- Yearly need: 30,000. It carries the camera, video transmitter and aerial of a small indoor quadcopter above its flight board.
- Datum: craft's middle at floor level, nose to -y, z up; mm.
- Stands on four posts, 18.03 out along x and y, tops at z = 24.3, each taking a 1.2 screw. The canopy rests on it at the side posts, at z = 25.0.
- Chips on the board below need room near (13.3, 0.3) and (-0.3, 13.7).
- Camera, 1.3 g: 8 barrel behind a 10.5 bezel 3.6 long; a 9.6 holder starts 9 behind the front, and a 12.5 square sensor board 12 behind it. Front centre (0, -17.2, 42.6), looking 20 degrees up.
- Canopy's nose limits the half-width beside the barrel to 4.8 right behind the bezel and 5.5 from 2.2 further back.
- Transmitter: 14 x 18, underside z = 27.8, centre y = 1.2, 1.2 screws at (±5, -5.8).
- Aerial neck: 2.4, along y at x = 0, z = 27.2.
- A five-wire plug passes up from the board.
- Crashes: 300 g. Camera fits without tools. Once the canopy is on, a rib in its crown lies 0.1 above the sensor board and keeps the camera in its jaws.

The camera sits high on a small base, and a crash pulls it with 0.0013 x 9.81 x 300 = 3.8 N. A hollow pedestal carries it, and two fins take side knocks down to the side feet. Polypropylene lets the snaps flex.

The barrel drops between two 1.3 mm jaws, through a 6.5 mm mouth. Barbs bear on it above its widest line and pull it down. The bezel rests against the jaws and the holder on the rear wall. The jaws' front corners are bevelled for the canopy's nose.

The 0.7 mm plate has a window for the plug. Ribs support the transmitter, and two bosses take its screws. A saddle grips the aerial's neck with 0.05 mm of pinch on each side, so that knocks don't reach the solder joints. Two feet are cut back round the chips.

Pedestal and saddle are open below. The mould's core reaches up to the undersides of the barbs, so no slides are needed.

The part in CadQuery (millimetres):

```python
"""Camera mount."""

import math
import cadquery as cq

BORE_DRAFT = math.tan(math.radians(0.7))
SHUT_OFF = 3  # degrees from the pull: the lean of every edge along which the halves of a mould shut on each other
SHUT_LEAN = math.tan(math.radians(SHUT_OFF))
LEAD_IN = 0.2
BOARD_HOLES = 25.5  # the 25.5 mm square of whoop flight boards
POST = BOARD_HOLES / math.sqrt(2)
PIN_R = 1.25
PILOT_D = 0.95
POST_SHOULDER = 21.3
SCREW_HOLE_D = 1.4
LENS_Y, LENS_Z, CAMERA_TILT = -17.2, 42.6, 20
BEZEL_LENGTH = 3.6
BARREL_D, HOLDER_FROM, HOLDER_W = 8, 9, 9.6  # M8 lens
SENSOR_BOARD_AT = 12
LENS = cq.Location((0, LENS_Y, LENS_Z), (1, 0, 0), 90 - CAMERA_TILT)
PCB = 0.8
GROMMET_FLANGE = 1.1
BOARD_Z = POST_SHOULDER + GROMMET_FLANGE
PIN_TOP = BOARD_Z + PCB + GROMMET_FLANGE
MOUNT_T, MOUNT_FOOT_R, MOUNT_REACH, MOUNT_LAP = 0.7, 2.3, 14.85, 13.7  # the feet reach in under the plate to MOUNT_LAP
FOOT_RELIEFS, RELIEF_R = [(13.3, 0.3), (-0.3, 13.7)], 1.2  # the left and the rear foot keep clear of the flight board's cut-off chip and its transistor
MOUNT_Z = PIN_TOP + MOUNT_T
MOUNT_TOP = MOUNT_Z + MOUNT_T
PEDESTAL_FRONT, PEDESTAL_REAR, PEDESTAL_WALL, PEDESTAL_TOP = -15.5, -8.3, 0.9, 37.9
JAW_T, JAW_REAR, JAW_UP = 1.3, -9.7, 3.5  # UP: above the lens axis
JAW_BEVEL, JAW_BEVEL_LENGTH = 0.7, 2.2  # of the outer front edges, across and along the lens axis: room for the canopy's nose
BARB_ANGLE, BARB_PRELOAD, JAW_MOUTH = 35, 0.1, 6.5  # the barbs bear on the barrel this far above its widest line and pull it down
MOUNT_OUTLINE = [(5.7, PEDESTAL_FRONT), (6.1, -12), (MOUNT_REACH, -2.6), (MOUNT_REACH, 1.8), (6.3, 9.1), (3.3, 15.9)]
MOUNT_WINDOW = [(3.6, PEDESTAL_REAR), (3.6, -4.2), (10.2, -4.2), (12.6, -1.4), (12.6, 1), (4.6, 7.8), (3.4, 9.8)]
FIN, FIN_Z = [(4.8, -12), (14.3, -2)], (34, 27.4)  # ends in the plan, and height at each end
REAR_RIB = [(14.3, -2), (14.3, 1.3), (5.7, 8.6), (2.7, 15.3)]
SADDLE_Y, SADDLE_LENGTH, SADDLE_T, SADDLE_MOUTH, SADDLE_PINCH = 12.8, 2.4, 0.7, 1.7, 0.05
VTX_Z = 27.8
VTX_BOSSES = [(5, -5.8), (-5, -5.8)]
AERIAL_Z = 27.2
NECK_D = 2.4


def turned(*points):
    """A solid of revolution about z from the corners (r, z) of its half section."""
    return cq.Workplane("XZ").polyline(points).close().revolve(360, (0, 0), (0, 1))


def both_sides(half):
    return [*half, *((-x, y) for x, y in reversed(half))]


def pilot_hole(low, high):
    return turned((0, low), (PILOT_D / 2 - 0.025, low), (PILOT_D / 2 + 0.025, high - LEAD_IN), (PILOT_D / 2 + 0.15, high), (0, high))


def on_camera(up, back):
    """(y, z) of a point above the lens axis and behind the lens's front."""
    return (LENS * cq.Location((0, up, -back))).toTuple()[0][1:]


def along_lens(half):
    """A bar along the lens axis, from the left half (x, up) of its section."""
    return cq.Workplane(cq.Plane(LENS)).polyline(both_sides(half)).close().extrude(2 * SENSOR_BOARD_AT, both=True)


def barb_up(x):
    """How far above the lens axis the underside of a barb lies."""
    angle = math.radians(BARB_ANGLE)
    return (BARREL_D / 2 - BARB_PRELOAD - x * math.cos(angle)) / math.sin(angle)


def pedestal_room():
    """The inside of the pedestal, from the plate up to the barbs."""
    middle, length = (PEDESTAL_FRONT + PEDESTAL_REAR) / 2, PEDESTAL_REAR - PEDESTAL_FRONT - 2 * PEDESTAL_WALL
    low, high = PIN_TOP, LENS_Z + JAW_UP
    low_lean, high_lean = (2 * BORE_DRAFT * (z - LENS_Z) for z in (low, high))
    room = (
        cq.Workplane("XY", origin=(0, middle, low))
        .rect(BARREL_D - low_lean, length - low_lean - 0.3)
        .workplane(offset=high - low)
        .rect(BARREL_D - high_lean, length - high_lean - 0.3)
        .loft(ruled=True)
    )
    return room.intersect(along_lens([(BARREL_D, -LENS_Z), (BARREL_D, barb_up(BARREL_D)), (JAW_MOUTH / 2, barb_up(JAW_MOUTH / 2))]))


def pedestal_blank():
    """The pedestal before it is hollowed. The jaws' rear edges lean forward, and the front wall ends under the barrel."""
    tilt, outside = math.tan(math.radians(CAMERA_TILT)), BARREL_D / 2 + JAW_T
    (face_y, face_z), (ledge_y, ledge_z) = on_camera(JAW_UP, BEZEL_LENGTH + 0.05), on_camera(-HOLDER_W / 2, HOLDER_FROM)
    on_ledge = lambda y: (y, ledge_z - (y - ledge_y) * tilt)
    top_y = JAW_REAR - SHUT_LEAN * (face_z - ledge_z)
    side_view = [
        (PEDESTAL_FRONT, MOUNT_TOP),
        (PEDESTAL_REAR, MOUNT_TOP),
        on_ledge(PEDESTAL_REAR - 0.1),
        on_ledge(JAW_REAR),
        (top_y, face_z - (top_y - face_y) * tilt),
        (face_y, face_z),
        (PEDESTAL_FRONT + 0.15, face_z + (PEDESTAL_FRONT + 0.15 - face_y) / tilt),
    ]
    front_view = both_sides([(outside + BORE_DRAFT * (face_z - MOUNT_TOP), MOUNT_TOP), (outside, face_z)])
    gap_width, gap_length, gap_height = BARREL_D + 0.2, 2 * (PEDESTAL_WALL + 0.2), face_z - PEDESTAL_TOP
    gap_lean = 2 * SHUT_LEAN * gap_height
    barrel_gap = (
        cq.Workplane("XY", origin=(0, PEDESTAL_FRONT, PEDESTAL_TOP))
        .rect(gap_width, gap_length)
        .workplane(offset=gap_height)
        .rect(gap_width + gap_lean, gap_length + gap_lean)
        .loft(ruled=True)
    )
    above_jaws = LENS * cq.Location((0, JAW_UP + 1, -BEZEL_LENGTH)) * cq.Location((0, 0, 0), (1, 0, 0), 90)
    bevel = (
        cq.Workplane(cq.Plane(above_jaws))
        .polyline([(outside - JAW_BEVEL, 0), (outside + JAW_BEVEL, -2 * JAW_BEVEL_LENGTH), (outside + JAW_BEVEL, 0)])
        .close()
        .extrude(face_z - MOUNT_TOP)
    )
    return (
        cq.Workplane("YZ")
        .polyline(side_view)
        .close()
        .extrude(2 * outside, both=True)
        .intersect(cq.Workplane("XZ").polyline(front_view).close().extrude(POST))
        .cut(barrel_gap)
        .cut(bevel)
        .cut(bevel.mirror("YZ"))
    )


def pedestal():
    """A hollow post. The barrel lies on its front wall and the lens holder's flat on its rear wall; its sides rise as two jaws, on whose front edges the bezel bears."""
    # the barrel's seat in the front wall, and the mouth with its lead-in
    seat = (
        cq.Workplane(cq.Plane(LENS))
        .moveTo(-BARREL_D / 2, 0)
        .threePointArc((0, -BARREL_D / 2), (BARREL_D / 2, 0))
        .close()
        .extrude(-BEZEL_LENGTH - 1.3)
    )
    tip = barb_up(JAW_MOUTH / 2)
    mouth = along_lens([(JAW_MOUTH / 2, 0), (JAW_MOUTH / 2 + 0.01, tip + 0.3), (BARREL_D / 2 + 0.2, JAW_UP + 0.1)])
    return pedestal_blank().cut(pedestal_room()).cut(seat).cut(mouth)


def fin():
    """From the pedestal's side down to the left foot."""
    (start, end), (high, low) = FIN, FIN_Z
    way = cq.Vector(*end) - cq.Vector(*start)
    length = way.Length
    return (
        cq.Workplane(cq.Plane((*start, MOUNT_TOP), way, (0, 0, 1)))
        .moveTo(length / 2, 0)
        .rect(length, MOUNT_T + 0.15)
        .workplane(offset=low - MOUNT_TOP)
        .moveTo(length / 2, 0)
        .rect(length, MOUNT_T + 0.1)
        .workplane(offset=high - low)
        .moveTo(0.1 * length / 2, 0)
        .rect(0.1 * length, MOUNT_T - 0.05)
        .loft(ruled=True)
    )


def saddle_ends():
    """The saddle's length, which shortens upward."""
    return (
        cq.Workplane("XY", origin=(0, SADDLE_Y, PIN_TOP))
        .rect(4 * NECK_D, SADDLE_LENGTH + 2 * SHUT_LEAN * (MOUNT_TOP - PIN_TOP))
        .extrude(AERIAL_Z + NECK_D - PIN_TOP, taper=SHUT_OFF)
    )


def saddle_room():
    """The aerial's seat between the two jaws, open downward through the plate."""
    r = NECK_D / 2 - SADDLE_PINCH
    return (
        cq.Workplane("XZ", origin=(0, SADDLE_Y, 0))
        .moveTo(-r - 0.05, PIN_TOP)
        .lineTo(r + 0.05, PIN_TOP)
        .lineTo(r, AERIAL_Z)
        .threePointArc((0, AERIAL_Z + r), (-r, AERIAL_Z))
        .close()
        .extrude(SADDLE_LENGTH, both=True)
        .intersect(saddle_ends())
    )


def saddle():
    """Two jaws snap over the aerial's neck and hold it on a sill before and behind them, so that a knock on the aerial doesn't reach its solder joints."""
    top, outside = AERIAL_Z + NECK_D / 2 + 0.3, NECK_D / 2 + SADDLE_T
    jaws = (
        cq.Workplane("XZ", origin=(0, SADDLE_Y, 0))
        .polyline(both_sides([(outside, MOUNT_TOP), (outside - 0.05, top)]))
        .close()
        .extrude(SADDLE_LENGTH, both=True)
    )
    mouth = (
        cq.Workplane("XZ", origin=(0, SADDLE_Y, 0))
        .polyline(both_sides([(SADDLE_MOUTH / 2, MOUNT_TOP), (SADDLE_MOUTH / 2 + 0.02, top - 0.45), (NECK_D / 2 + 0.1, top)]))
        .close()
        .extrude(SADDLE_LENGTH, both=True)
    )
    sills = (
        cq.Workplane("XY", origin=(0, SADDLE_Y, MOUNT_TOP))
        .rarray(1, SADDLE_LENGTH + 2 * MOUNT_T, 1, 2)
        .rect(2 * outside, MOUNT_T)
        .extrude(AERIAL_Z - NECK_D / 2 - MOUNT_TOP)
    )
    return jaws.cut(mouth).intersect(saddle_ends()).union(sills)


def vtx_ribs():
    """The ribs of the left side."""
    boss_x, boss_y = VTX_BOSSES[0]
    plan = cq.Sketch()
    for start, end in (*zip(REAR_RIB, REAR_RIB[1:]), ((boss_x, PEDESTAL_REAR - 0.3), (boss_x, boss_y))):
        middle = ((start[0] + end[0]) / 2, (start[1] + end[1]) / 2)
        angle = math.degrees(math.atan2(end[1] - start[1], end[0] - start[0]))
        plan = plan.push([middle]).slot(math.dist(start, end), MOUNT_T, angle)
    return cq.Workplane("XY", origin=(0, 0, MOUNT_TOP)).placeSketch(plan.clean()).extrude(VTX_Z - MOUNT_TOP)


def feet():
    """A foot on each post; the front one widens under the pedestal."""
    foot = (
        cq.Workplane("XY", origin=(POST, 0, PIN_TOP))
        .circle(MOUNT_FOOT_R)
        .extrude(MOUNT_T)
        .polyline([(0, MOUNT_FOOT_R - 0.1), (MOUNT_LAP - POST, MOUNT_FOOT_R + 0.9), (MOUNT_LAP - POST, -MOUNT_FOOT_R - 0.9), (0, 0.1 - MOUNT_FOOT_R)])
        .close()
        .extrude(MOUNT_T)
    )
    all_feet = (
        cq.Workplane("XY", origin=(0, 0, PIN_TOP))
        .polyline(both_sides([(MOUNT_FOOT_R / 2, -POST - 1.8), (BARREL_D / 2 + 0.9, PEDESTAL_FRONT), (BARREL_D / 2 + 0.9, -MOUNT_LAP)]))
        .close()
        .extrude(MOUNT_T)
    )
    for angle in (0, 90, 180, 270):
        all_feet = all_feet.union(foot.rotate((0, 0, 0), (0, 0, 1), angle))
    return (
        all_feet
        .polarArray(POST, 0, 360, 4)
        .circle(SCREW_HOLE_D / 2)
        .cutBlind(MOUNT_T)
        .pushPoints(FOOT_RELIEFS)
        .circle(RELIEF_R)
        .cutBlind(MOUNT_T)
    )


def make_camera_mount():
    # plate with a window for the harness
    mount = (
        cq.Workplane("XY", origin=(0, 0, MOUNT_Z))
        .polyline(both_sides(MOUNT_OUTLINE))
        .close()
        .polyline(both_sides(MOUNT_WINDOW))
        .close()
        .extrude(MOUNT_T)
        .edges("|Z")
        .filter(lambda corner: corner.Center().y > PEDESTAL_FRONT + 0.1)
        .fillet(0.8)
    )
    mount = mount.union(pedestal())
    # two fins carry a knock on the lens to the side feet
    mount = mount.union(fin()).union(fin().mirror("YZ"))
    # the transmitter lies on two ribs that run from the side feet to the rear foot, and is screwed to two bosses that are tied to the pedestal
    ribs = vtx_ribs()
    mount = mount.union(ribs).union(ribs.mirror("YZ"))
    boss = turned((0, MOUNT_Z), (PIN_R + 0.05, MOUNT_Z), (PIN_R, VTX_Z), (0, VTX_Z))
    pilot = pilot_hole(MOUNT_Z, VTX_Z)
    for x, y in VTX_BOSSES:
        mount = mount.union(boss.translate((x, y, 0))).cut(pilot.translate((x, y, 0)))
    mount = mount.union(saddle()).union(feet())
    return mount.cut(saddle_room()).cut(pedestal_room())


result = make_camera_mount()
```
